The right flank of a vehicle's hood leans inward 15 degrees and turns the corner toward the end face; ten are needed a year. Start from the lower inner corner. The hood floor's edge runs straight for 743 mm, then turns 42 degrees in plan for another 205 mm. The sloping top meets the flank 319 mm up its face at the inner end and 220 mm up at the corner. It meets the short face's far edge 215 mm up; that edge follows the end face, which leans inward 20 degrees. A laser scanner behind the corner looks out through two glued panes, 176 x 106 mm at 631 mm along and 104 x 106 mm above the middle of the short face's foot, both centred 121 mm up. Each has a wiper on an 8 mm stem, 40 mm above the pane's centre; on the larger pane the stem also sits 20 mm toward the inner end. That pane has two screw holes, 35 mm toward the corner and 30 mm above and below its centre. A side lamp has an 8 mm stem at 500/117 (along/up), a guard 6 mm studs at 531/57, 685/57, 531/197 and 645/197. Rain must stay out.

Two flat faces meet at the corner, and one fold of about 40 degrees makes both from a single sheet. That saves a long outside weld that would have to be sealed and ground. The sheet is 3 mm 5052-H32 aluminium, laser-cut and bent at a 4 mm inside radius; it welds to the floor, end and top of the hood.

The scanner openings are 92 x 68 mm in the flank and 80 x 68 mm in the short face. Both sit 7 mm below their pane's centre, and the flank's also 28 mm toward the inner end, clear of the pane's screws. That leaves 26 mm of metal above for the wiper's 8.5 mm hole, and at least 12 mm all round for the glue. The larger pane also gets two tapping screws in 3.3 mm pilot holes. There are none 66 mm above and below its centre: that is 13 mm beyond its edge, where an 8 mm screw head cannot reach the pane. Screws there would hold nothing and only pierce the skin, so the designer of the hood's assembly is asked to drop the two of 4.2 x 9.5 mm set there.

The lamp has a 9 mm hole and the guard four of 6.6 mm. These and the wipers' holes leave 0.5 to 1 mm of play, so the stems and studs must be bedded in sealant to keep the rain out. All holes are cut in the flat, before the fold, so no drilling jig is needed for the leaning faces.

The part in CadQuery (millimetres):

```python
"""Right hood side: the flank (SIDE) and the short face at the corner (CHEEK), with their scanner openings.
Drawn in the vehicle's coordinates, with z up from the ground and x toward the end face:
the lower inner corner lies at x 1115, y -1117, z 1220."""

import math
import cadquery as cq

SKIN = 3.04
BEND_R = 4
ROOT_GAP = 0.05
CLEAR = {3: 3.4, 4: 4.5, 5: 5.5, 6: 6.6, 8: 9, 10: 11, 12: 13.5, 16: 17.5, 20: 22}
TAPPING_PILOT = 3.3
FLANK_Y = 1120 - SKIN
CREASE_Z = 1220
ROOF_Z = 1584
RIDGE_Y = 400
TUMBLE, ROOF_FALL = 15, 5  # degrees
HOOD_X, CHEEK_X, END_X, END_Y = 1115, 1858, 2010, 980
END_LEAN = 20
WING_FALL = 7.4
PANE = (176, 106)
PANE_X = 1746
PANE_V = 121
CORNER_PANE_W = 104
INDICATOR_X, INDICATOR_V = 1615, 117
GUARD_VS = (57, 197)
GUARD_LEGS = [(1646, 0), (1800, 0), (1646, 1), (1760, 1)]
X, Y, Z = cq.Vector(1, 0, 0), cq.Vector(0, 1, 0), cq.Vector(0, 0, 1)


def sin(degrees):
    return math.sin(math.radians(degrees))


def cos(degrees):
    return math.cos(math.radians(degrees))


def tan(degrees):
    return math.tan(math.radians(degrees))


def facing(point, normal, x_dir=None):
    return cq.Plane(origin=point, xDir=x_dir, normal=normal)


def meet(a, b, c):
    """The point where three planes meet."""
    p, q, r = a.zDir, b.zDir, c.zDir
    total = q.cross(r) * p.dot(a.origin) + r.cross(p) * q.dot(b.origin) + p.cross(q) * r.dot(c.origin)
    return total * (1 / p.dot(q.cross(r)))


def oblong(w, h, r):
    return cq.Sketch().rect(w, h).vertices().fillet(r)


def inset(corners, gaps, plane):
    """The polygon with each edge set back by its gap."""
    walls = []
    for a, b, g in zip(corners, [*corners[1:], corners[0]], gaps):
        inward = plane.zDir.cross(b - a).normalized()
        walls.append(facing(a + inward * g, inward))
    return [meet(walls[k - 1], walls[k], plane) for k in range(len(corners))]


def flat(corners, plane):
    """A flat of the sheet, standing on the plane."""
    points = [plane.toLocalCoords(p).toTuple()[:2] for p in corners]
    return cq.Workplane(plane).polyline(points).close().extrude(SKIN)


def window(sketch, at, plane):
    return cq.Workplane(plane).pushPoints([at]).placeSketch(sketch).extrude(2 * SKIN, both=True)


def holes(d, points, plane):
    return cq.Workplane(plane).pushPoints(points).circle(d / 2).extrude(2 * SKIN, both=True)


SIDE = facing((0, -FLANK_Y, CREASE_Z), (0, -cos(TUMBLE), sin(TUMBLE)), X)
CREASE = facing((0, 0, CREASE_Z), Z)
PEAK = cq.Vector(HOOD_X, -RIDGE_Y, ROOF_Z)
WING = facing(PEAK, (tan(WING_FALL), -tan(ROOF_FALL), 1))
END = facing((END_X, 0, CREASE_Z), (cos(END_LEAN), 0, sin(END_LEAN)), Y)
CHEEK_RUN = cq.Vector(END_X - CHEEK_X, FLANK_Y - END_Y, 0)
CHEEK = facing(
    cq.Vector(CHEEK_X, -FLANK_Y, CREASE_Z) + CHEEK_RUN * 0.5,
    CHEEK_RUN.cross(Z).normalized() * cos(TUMBLE) + Z * sin(TUMBLE),
    CHEEK_RUN,
)
WING_TIP = meet(WING, END, CHEEK)
WIPER_AT, WIPER_HOLE = (-20, 40), 8.5
PANE_SCREWS = [(35, -30), (35, 30)]


def shifted(points, u, v):
    return [(p[0] + u, p[1] + v) for p in points]


start, under = facing((HOOD_X, 0, 0), X), facing(PEAK - WING.zDir * 2, WING.zDir)
fold = [meet(SIDE, CHEEK, CREASE), meet(SIDE, CHEEK, under)]
axis = (fold[1] - fold[0]).normalized()
turn = math.degrees(SIDE.zDir.getAngle(CHEEK.zDir))
setback = BEND_R * tan(turn / 2)

# The flats, set back from the fold and from their free edges
flank = inset(
    [meet(start, SIDE, CREASE), *fold, meet(start, SIDE, under)],
    [ROOT_GAP, setback, ROOT_GAP, ROOT_GAP],
    SIDE,
)
cheek = inset(
    [fold[0], meet(CHEEK, END, CREASE), WING_TIP, fold[1]],
    [ROOT_GAP, ROOT_GAP, ROOT_GAP, setback],
    CHEEK,
)

# Both flats end level with the bend
for pick, i, j in ((max, 1, 0), (min, 2, 3)):
    common = pick(flank[i].dot(axis), cheek[j].dot(axis))
    flank[i] = flank[i] + axis * (common - flank[i].dot(axis))
    cheek[j] = cheek[j] + axis * (common - cheek[j].dot(axis))

bend = (
    cq.Workplane(facing(flank[1], SIDE.zDir.cross(axis), SIDE.zDir))
    .rect(SKIN, (flank[2] - flank[1]).Length, centered=False)
    .revolve(turn, (-BEND_R, 0), (-BEND_R, 1))
)

panel = flat(flank, SIDE).union(bend, tol=1e-5).union(flat(cheek, CHEEK), tol=1e-5)

# Scanner openings
panel = (
    panel
    .cut(window(oblong(92, PANE[1] - 38, 8), (PANE_X - 28, PANE_V - 7), SIDE))
    .cut(window(oblong(CORNER_PANE_W - 24, PANE[1] - 38, 8), (0, PANE_V - 7), CHEEK))
)

# Holes for wipers, panes, indicator and guard
panel = (
    panel
    .cut(holes(WIPER_HOLE, shifted([WIPER_AT], PANE_X, PANE_V), SIDE))
    .cut(holes(WIPER_HOLE, [(0, PANE_V + WIPER_AT[1])], CHEEK))
    .cut(holes(TAPPING_PILOT, shifted(PANE_SCREWS, PANE_X, PANE_V), SIDE))
    .cut(holes(CLEAR[8], [(INDICATOR_X, INDICATOR_V)], SIDE))
    .cut(holes(CLEAR[6], [(x, GUARD_VS[k]) for x, k in GUARD_LEGS], SIDE))
)

result = panel
```
